The floor and left wall of a rectifier case (149 wide x, 260 deep y, 168 high z, from the front lower left corner) carry a 7.5 kg module, 3,000 a year, and a 150 N pull; the outside slides in a shelf. End plates 1.5 thick fix at x/z 23/8, 142.5/8 and 23/158.5; a 1.5 cover closes top and right, fixing at x 7.5 and at z 8 with y 26, 130 and 234, and has a 3 mm locating pin at x/y 23.5/80. Inside are a power board (x/y 89/47, 80/32, 87/139.5, 138/14, 138/68, 34/61, 138/209, 138/246.5, 34/246.5), two heat sinks (x 33.5 and 140.5, y 90 and 184), a control board on the left (y/z 33/152, 225/152, 139/82, 25/9.5, 202/9.5), a trimmer at y/z 229/27.5, M4 earth points at x/y 20/216 above and 40/16 below, and heavy wires along x 20 above and below.

One sheet of 1.5 mm DC01 steel, turret punched, folded and zinc plated, makes floor, left wall and top flange, so the cover's two sides stay open for assembly. It is 257 long, to fit between the end plates.

The top flange is 29 wide, which takes in the cover's fixings, its pin and the upper earth point. Rims 14 high along the floor's other edges, and at the ends of the top flange, stiffen the sheet and give the end plates and cover something to screw to.

The twelve M3 fixings are drawn collars with 2.8 mm of thread, where flat sheet would give 1.5. Boards stand on pressed-in standoffs in 4.2 holes, and the sink screws are countersunk, so the outside stays flat. For the same reason the wires are tied to four bridges pushed 3 mm inwards. A 7 mm hole admits a screwdriver to the trimmer. Slots at the flange ends and gaps at the corners keep the folds from tearing.

The model, in CadQuery:

```python
"""Chassis."""

import math
import cadquery as cq

X, Y, Z = cq.Vector(1, 0, 0), cq.Vector(0, 1, 0), cq.Vector(0, 0, 1)


W, D, H = 149, 260, 168
T, BEND_R, RELIEF, CORNER_GAP = 1.5, 1, 2, 3
INNER_D, INNER_H = D - 2 * T, H - T
FLOOR_W, TOP_FLANGE, EAR_X, RIM = 147, 29, 17, 14
CLEAR_M3, SINK_D = 3.4, 5.6
COLLAR_H = 1.3
STANDOFF_D = 4.2
PIN_HOLE = 3.6
SIDE_HOLE, SIDE_HOLE_D = (229, 27.5), 7  # a screwdriver sets the current limit through it
MAINS_STUD = (20, 216)
FLOOR_STUD = (40, 16)
LANE_X = 20
LANCE_Y = (105, 175)
LANCE = (17, 4, 3)
ENDS = ((T, Y), (D - T, -Y))
# Square bends: the middle of the outer corner, the way into the parent, the way of the leg, width and height.
CHASSIS_FLANGES = [
    ((0, D / 2, 0), X, Z, INNER_D, INNER_H),
    ((0, D / 2, INNER_H), -Z, X, INNER_D, TOP_FLANGE),
    ((W - T, D / 2, 0), -X, Z, D - 24, RIM),
    *[(((EAR_X + FLOOR_W) / 2, y, 0), way, Z, FLOOR_W - EAR_X, RIM) for y, way in ENDS],
    *[(((EAR_X + TOP_FLANGE) / 2, y, INNER_H), way, -Z, TOP_FLANGE - EAR_X, RIM) for y, way in ENDS]]
SCREW_ROW = (26, D / 2, D - 26)
CORNERS = [(23, 8), (142.5, 8), (23, INNER_H - 8), (142.5, INNER_H - 8)]
COVER_PINS = [(23.5, 80), (49, 188.5), (65, 166.5)]  # their shanks locate the chassis and a sink
SINK_Y = 137
SINK_WEB = 8
SINK_FOOT = 7
SINK_X = {"Primary": 136, "Secondary": 38}  # the faces that carry the semiconductors
SINK_FEET = {name: [(x + way * (SINK_WEB - SINK_FOOT / 2), SINK_Y + dy) for dy in (-47, 47)]
             for (name, x), way in zip(SINK_X.items(), (1, -1))}
FEET = SINK_FEET["Primary"] + SINK_FEET["Secondary"]
LINER_HOLES = [(89, 47), (80, 32), (87, 139.5)]
POWER_HOLES = [*LINER_HOLES, (138, 14), (138, 68), (34, 61), (138, 209), (138, 246.5), (34, 246.5)]  # the first and the last earth the board
CONTROL_HOLES = [(33, 152), (225, 152), (139, 82), (25, 9.5), (202, 9.5)]  # (y, z): their standoffs show in the left wall


def bend_up(body, flanges):
    """Adds flanges, with their reliefs, to the sheet."""
    outer = BEND_R + T
    mid_outer = outer - outer * math.sqrt(0.5)
    mid_inner = outer - BEND_R * math.sqrt(0.5)
    for corner, inward, leg, width, height in flanges:
        along = inward.cross(leg)
        relief = (
            cq.Workplane(cq.Plane(corner, along, leg))
            .rect(width, 2 * outer)
            .extrude(T)
            .pushPoints([(-(width + RELIEF) / 2, 0), ((width + RELIEF) / 2, 0)])
            .slot2D(2 * (outer + RELIEF), RELIEF, 90)
            .extrude(T)
        )
        bend = (
            cq.Workplane(cq.Plane(corner, inward, along))
            .moveTo(outer, 0)
            .threePointArc((mid_outer, mid_outer), (0, outer))
            .lineTo(0, height)
            .lineTo(T, height)
            .lineTo(T, outer)
            .threePointArc((mid_inner, mid_inner), (outer, T))
            .close()
            .extrude(width / 2, both=True)
        )
        body = body.cut(relief).union(bend)
    return body


def collars(body, screws):
    """Drawn collars, tapped M3, by their places on the sheet's outer face and the way into the case."""
    for point, inward in screws:
        face = cq.Workplane(cq.Plane(point, None, inward))
        body = body.union(face.circle((3 + T) / 2).extrude(T + COLLAR_H))
        body = body.cut(face.circle(1.5).extrude(T + COLLAR_H))
    return body


def lances(body, places):
    """Bridges, pushed into the case."""
    length, width, height = LANCE
    for y, z, way in places:
        def ramps(lift):
            base, top = way * lift, way * (lift + height)
            return (
                cq.Workplane("YZ", origin=(LANE_X, y, z))
                .polyline([(-length / 2, base), (length / 2, base),
                           (length / 2 - height, top), (height - length / 2, top)])
                .close()
                .extrude(width / 2, both=True)
            )
        body = body.union(ramps(T)).cut(ramps(0))
    return body


def pierce(body, sheet, points, d):
    return body.cut(sheet.pushPoints(points).circle(d / 2).extrude(T))


FLOOR = cq.Workplane("XY")
LEFT_WALL = cq.Workplane("YZ")
TOP = cq.Workplane("XY", origin=(0, 0, INNER_H - T))
LANCES = [(y, z, way) for z, way in ((0, 1), (INNER_H, -1)) for y in LANCE_Y]
CHASSIS_COLLARS = [
    *[((7.5, y, INNER_H), -Z) for y in SCREW_ROW],
    *[((W - T, y, 8), -X) for y in SCREW_ROW],
    *[((x, y, z), way) for y, way in ENDS for x, z in CORNERS[:3]]]

chassis = (
    cq.Workplane("XY", origin=(FLOOR_W / 2, D / 2, 0))
    .box(FLOOR_W, INNER_D, T, centered=(True, True, False))
)
chassis = bend_up(chassis, CHASSIS_FLANGES)
for y, _ in ENDS:
    for z in (0, INNER_H):
        chassis = chassis.cut(
            cq.Workplane("XY", origin=(0, y, z)).box(2 * CORNER_GAP, 2 * CORNER_GAP, 2 * CORNER_GAP)
        )
chassis = collars(chassis, CHASSIS_COLLARS)
# countersunk from below; the YX plane faces down and takes (y, x)
chassis = (
    chassis.copyWorkplane(cq.Workplane("YX"))
    .pushPoints([(y, x) for x, y in FEET])
    .cskHole(CLEAR_M3, SINK_D, 90, depth=T)
)
chassis = lances(chassis, LANCES)
chassis = pierce(chassis, FLOOR, POWER_HOLES, STANDOFF_D)
chassis = pierce(chassis, LEFT_WALL, CONTROL_HOLES, STANDOFF_D)
chassis = pierce(chassis, TOP, [MAINS_STUD], 4)
chassis = pierce(chassis, FLOOR, [FLOOR_STUD], 4)
chassis = pierce(chassis, LEFT_WALL, [SIDE_HOLE], SIDE_HOLE_D)
chassis = pierce(chassis, TOP, COVER_PINS[:1], PIN_HOLE)

result = chassis
```
